Please design the piston of a double-acting hydraulic cylinder that lifts a training cabin.

- Barrel: bore 125 H8. The faces of cap and head are 1,170 mm apart inside it, and the stroke is 1,100.
- Cap and head each have a central bore of 90 mm, 78 and 56 deep, for slowing the piston near its ends.
- Rod: 80 mm outside, hollow with a 16 mm bore, with four M16 threads on a 54 mm circle in its end.
- A 10 mm measuring probe enters from the cap along the axis. The piston carries its ring magnet, 33 x 8, on a 6 mm spacer, held by two M4 screws 24 apart.
- Pressure up to 300 bar on either side: 368 kN push, 217 kN pull. Speed 0.5 m/s, in mineral oil.

It must not hit the ends hard, and it must not work loose. We need ten a year.

The stroke leaves 1,170 − 1,100 = 70 mm for the body. I turn it from heat-treated 42CrMo4 bar, since ten a year justify no forging.

The steel is 124.2 mm in diameter, 124.6 mm beside the seal, and never touches the bore. Two guide bands, 20 mm wide, run there instead, with the seal between them. With 124.2 mm throughout, the seal wouldn't last at 300 bar: the steel beside it would leave a gap of (125 − 124.2) / 2 = 0.4 mm, and a PTFE ring of this size is squeezed out through more than about 0.25 mm. So the lands on both sides of the seal are 124.6 mm, which leaves 0.2 mm and still clears the bore.

A 50 mm spear on each face enters the 90 mm bores. Its radial gap shrinks from 1.5 mm at the tip to 0.1 mm, so the oil is throttled gradually. Both spears fit the depths of 78 and 56.

The rod sits 65 mm deep in the piston, with an O-ring groove round it. Four M16 screws of class 12.9 give about 460 kN of preload against 217 kN of pull. Their heads are sunk 50 mm, inside the spear.

The magnet's recess is 34 mm wide and 19 deep. Spacer and magnet fill 14, which leaves 5 for the screw heads. A 16 mm bore clears the probe.

The model, in build123d:

```python
"""Piston. A tapered spear on each face enters cap or head, and throttles the oil that is left in front of the piston."""

import math
from collections import namedtuple
from build123d import *

SIDES = (1, -1)
Z = Vector(0, 0, 1)
UPRIGHT = (Align.CENTER, Align.CENTER, Align.MIN)
LEAD_IN = 1
BORE = 125
ROD_D = 80
CUSHION_D = 90
CUSHION_L = 50
SPEAR = ((1.5, 50), (0.35, 47), (0.15, 38), (0.1, 28), (0.1, 0))            # gap round a cushion's spear, and distance from the piston's face
PISTON_L, PISTON_D, PISTON_PILOT, PISTON_SINK, PROBE_BORE, MAGNET_ROOM_D, MAGNET_ROOM = 70, 124.2, 15, 50, 16, 34, 19
MAGNET_PCD = 24
ROD_PCD = 54
GUIDE_T = 1.5
PISTON_GUIDE_W = 20
SEAL_W = 6.3
PISTON_SEAL_D = 109.5
SEAL_LAND_D = 124.6                                 # a gap of 0.2 beside the seal, which bears about 0.25 at 300 bar
PILOT_GROOVE = (84.8, PISTON_L - 8, 4)              # O-ring 79 x 3 between piston and rod
PISTON_GUIDES, PISTON_SEAL_Z = (5, 45), 32
COARSE = {3: 0.5, 4: 0.7, 5: 0.8, 6: 1, 8: 1.25, 10: 1.5, 12: 1.75, 16: 2, 20: 2.5, 24: 3}
TAP_DRILL = {3: 2.5, 4: 3.3, 5: 4.2, 6: 5, 8: 6.8, 10: 8.5, 12: 10.2, 16: 14, 24: 21}
CLEAR = {3: 3.4, 4: 4.5, 5: 5.5, 6: 6.6, 8: 9, 10: 11, 12: 13.5, 16: 17.5, 20: 22, 24: 26}
COUNTERBORE = {16: 26, 24: 40}
Drilling = namedtuple("Drilling", "at along d depth tap pitch thread pointed countersink", defaults=(0, 0, 0, False, 0))     # depth: to the drill's point


def plain(at, along, d, depth):
    return Drilling(Vector(at), Vector(along), d, depth)


def through(at, along, d, thickness):
    return plain(at, along, d, thickness + 0.3 * d + 1)


def tapped(at, along, m, thread):
    return Drilling(Vector(at), Vector(along), TAP_DRILL[m], thread + 2 * COARSE[m] + 0.3 * m, m, COARSE[m], thread)


def counterbored(spots, along, m, sink, thickness):
    return [hole for at in spots for hole in (plain(at, along, COUNTERBORE[m], sink), through(at, along, CLEAR[m], thickness))]


def drill(holes):
    """Sinks the holes into the part that is being built. The mill's drills over 25 have a flat end."""
    for hole in holes:
        point = 0.3 * hole.d if hole.d <= 25 or hole.pointed else 0
        with Locations(Plane(hole.at, z_dir=hole.along)):
            Cylinder(hole.d / 2, hole.depth - point, align=UPRIGHT, mode=Mode.SUBTRACT)
            if hole.tap:
                Cylinder(hole.tap / 2, hole.thread, align=UPRIGHT, mode=Mode.SUBTRACT)
            if hole.countersink:
                Cone(hole.countersink / 2, 0, hole.countersink / 2, align=UPRIGHT, mode=Mode.SUBTRACT)
            if point:
                with Locations((0, 0, hole.depth - point)):
                    Cone(hole.d / 2, 0, point, align=UPRIGHT, mode=Mode.SUBTRACT)


def polar(radius, angle):
    return radius * math.cos(math.radians(angle)), radius * math.sin(math.radians(angle))


def bolt_circle(diameter, count, first=0):
    return [polar(diameter / 2, first + 360 * k / count) for k in range(count)]


def outline(*points, plane=Plane.XY):
    """A face through the points; a point in a list of its own is the middle of an arc."""
    with BuildSketch(plane) as sketch:
        with BuildLine():
            for k, point in enumerate(points):
                after, second = points[(k + 1) % len(points)], points[(k + 2) % len(points)]
                if isinstance(after, list):
                    ThreePointArc(point, after[0], second)
                elif not isinstance(point, list):
                    Line(point, after)
        make_face()
    return sketch.sketch


def turn(profile):
    """Revolves a list of (radius, z) about Z."""
    revolve(outline(*profile, plane=Plane.XZ), Axis.Z)


def ring(inner_d, outer_d, z, width, mode=Mode.ADD):
    a, b = inner_d / 2, outer_d / 2
    revolve(outline((a, z), (b, z), (b, z + width), (a, z + width), plane=Plane.XZ), Axis.Z, mode=mode)


def boss(diameter, z, height, mode=Mode.ADD):
    with Locations((0, 0, z)):
        Cylinder(diameter / 2, height, align=UPRIGHT, mode=mode)


ROD_SCREWS = bolt_circle(ROD_PCD, 4, 45)
MAGNET_Z, ROD_Z = MAGNET_ROOM - CUSHION_L, PISTON_L - PISTON_PILOT
LAND_FROM, LAND_TO = (z + PISTON_GUIDE_W / 2 for z in PISTON_GUIDES)        # the guides' grooves cut these steps away
PISTON_OUTSIDE = [*((CUSHION_D / 2 - gap, -z) for gap, z in SPEAR), (PISTON_D / 2 - 1, 0), (PISTON_D / 2, 1),
                  (PISTON_D / 2, LAND_FROM), (SEAL_LAND_D / 2, LAND_FROM), (SEAL_LAND_D / 2, LAND_TO), (PISTON_D / 2, LAND_TO),
                  (PISTON_D / 2, PISTON_L - 1), (PISTON_D / 2 - 1, PISTON_L),
                  *((CUSHION_D / 2 - gap, PISTON_L + z) for gap, z in SPEAR[::-1])]
PISTON_INSIDE = [(ROD_D / 2 + LEAD_IN, PISTON_L + CUSHION_L), (ROD_D / 2, PISTON_L + CUSHION_L - LEAD_IN), (ROD_D / 2, ROD_Z)]
PISTON_GROOVES = [*((BORE - 2 * GUIDE_T, z, PISTON_GUIDE_W) for z in PISTON_GUIDES), (PISTON_SEAL_D, PISTON_SEAL_Z, SEAL_W)]
PISTON_SCREW_HOLES = counterbored([(x, y, -CUSHION_L) for x, y in ROD_SCREWS], Z, 16, PISTON_SINK, CUSHION_L + ROD_Z)
MAGNET_HOLES = [tapped((side * MAGNET_PCD / 2, 0, MAGNET_Z), Z, 4, 9) for side in SIDES]

with BuildPart() as piece:
    turn([(PROBE_BORE / 2, -CUSHION_L), *PISTON_OUTSIDE, *PISTON_INSIDE, (PROBE_BORE / 2, ROD_Z)])
    for d, z, width in PISTON_GROOVES:
        ring(d, BORE + 2, z, width, Mode.SUBTRACT)
    boss(*PILOT_GROOVE, Mode.SUBTRACT)
    boss(MAGNET_ROOM_D, -CUSHION_L, MAGNET_ROOM, Mode.SUBTRACT)
    drill(PISTON_SCREW_HOLES + MAGNET_HOLES)

result = piece.part
```
